Above each sprung wheel of a robot, a 3 mm steel flange takes the upper end of the suspension spring. The part wanted here hangs under that flange on an M5 × 10 screw from above, keeps the spring straight and carries a bump stop. Measured down from the flange's underside, the spring's lower end rests at 95 mm, and inside it the wheel's stop face is at 85 mm. The spring is 22 mm outside, 17 mm inside, 105 mm free and 70 mm long as fitted. The wheel may rise 10 mm before it meets the bump stop, a bought rubber buffer 15 mm across and 8 mm high with an M4 stud 6 mm long. Up to 221 N pushes upward. Build: 200 a year.

The spring's free length is 5.4 times its mean diameter, enough for it to bow sideways. A pin inside it keeps it straight and can hold the rubber buffer at its tip.

Both lengths follow from the neighbours. The spring's fitted 70 mm leaves 95 − 70 = 25 mm, which a collar, 24 mm across, fills above its upper end. The stop face at 85 mm, less 10 mm of travel and 8 mm of rubber, puts the tip at 67 mm.

The pin is 15 mm thick, the buffer's own diameter, and clears the coils by 1 mm all round. The top is tapped M5, 10 mm deep, for the 7 mm of screw that passes the flange. The tip is tapped M4, 8 mm deep, for the stud.

It is turned from 6061 bar and tapped from both ends. The spring presses on the collar and the buffer along the pin, and 221 N is little for either.

The part in build123d (millimetres):

```python
"""Spring guide. Hangs from the steel flange, keeps the spring straight and carries the bump stop."""

from build123d import *

UP = (0, 0, 1)
DOWN = (0, 0, -1)
HANG = (Align.CENTER, Align.CENTER, Align.MAX)
PITCH = {3: 0.5, 4: 0.7, 5: 0.8, 6: 1, 10: 1.5}
STEEL = 3
PLATE = 5
Z_SLOT = 216
Z_MIDDLE = Z_SLOT - PLATE
WHEEL_D = 150
Z_AXLE = WHEEL_D / 2
SADDLE = 35
RISE = 10
SPRING_FITTED = 70
SEAT_D = 24
SEAT_T = 3
SEAT_H = 13
Z_SEAT = Z_AXLE + SADDLE
Z_SPRING = Z_SEAT + SEAT_T
BUFFER_D = 15
BUFFER_H = 8
Z_BUMP = Z_SEAT + SEAT_H + RISE
GUIDE_COLLAR = Z_MIDDLE - STEEL - Z_SPRING - SPRING_FITTED
GUIDE_L, GUIDE_THREADS = Z_MIDDLE - STEEL - Z_BUMP - BUFFER_H, (10, 8)


def on(spot, out=UP):
    """The place of a piece whose z points out of a face."""
    return Plane(spot, z_dir=out).location


def outline(corners):
    """A polygon; a corner (x, y, r) is rounded."""
    points = [c[:2] for c in corners]
    clockwise = sum((b[0] - a[0]) * (b[1] + a[1]) for a, b in zip(points, points[1:] + points[:1])) > 0
    with BuildSketch() as shape:
        Polygon(*(points[::-1] if clockwise else points), align=None)
        for x, y, r in (c for c in corners if len(c) == 3):
            fillet(shape.vertices().sort_by_distance((x, y))[0], r)
    return shape.sketch


def turned(profile, mode=Mode.ADD):
    """Revolves corners (r, z) about z."""
    revolve(Plane.XZ * outline(profile), Axis.Z, mode=mode)


def drill(places, d, depth):
    with Locations(*places):
        Cylinder(d / 2, depth, align=HANG, mode=Mode.SUBTRACT)


def tap(places, d, depth):
    """Blind threads, with the core hole three pitches deeper."""
    drill(places, d, depth)
    drill(places, d - PITCH[d], depth + 3 * PITCH[d])


def guide_profile():
    r = BUFFER_D / 2
    return [(0, -GUIDE_L), (r - 0.5, -GUIDE_L), (r, 0.5 - GUIDE_L), (r, -GUIDE_COLLAR), (SEAT_D / 2, -GUIDE_COLLAR), (SEAT_D / 2, -0.5),
            (SEAT_D / 2 - 0.5, 0), (0, 0)]


with BuildPart() as part:
    turned(guide_profile())
    tap([on((0, 0, 0))], 5, GUIDE_THREADS[0])
    tap([on((0, 0, -GUIDE_L), DOWN)], 4, GUIDE_THREADS[1])

result = part.part
```
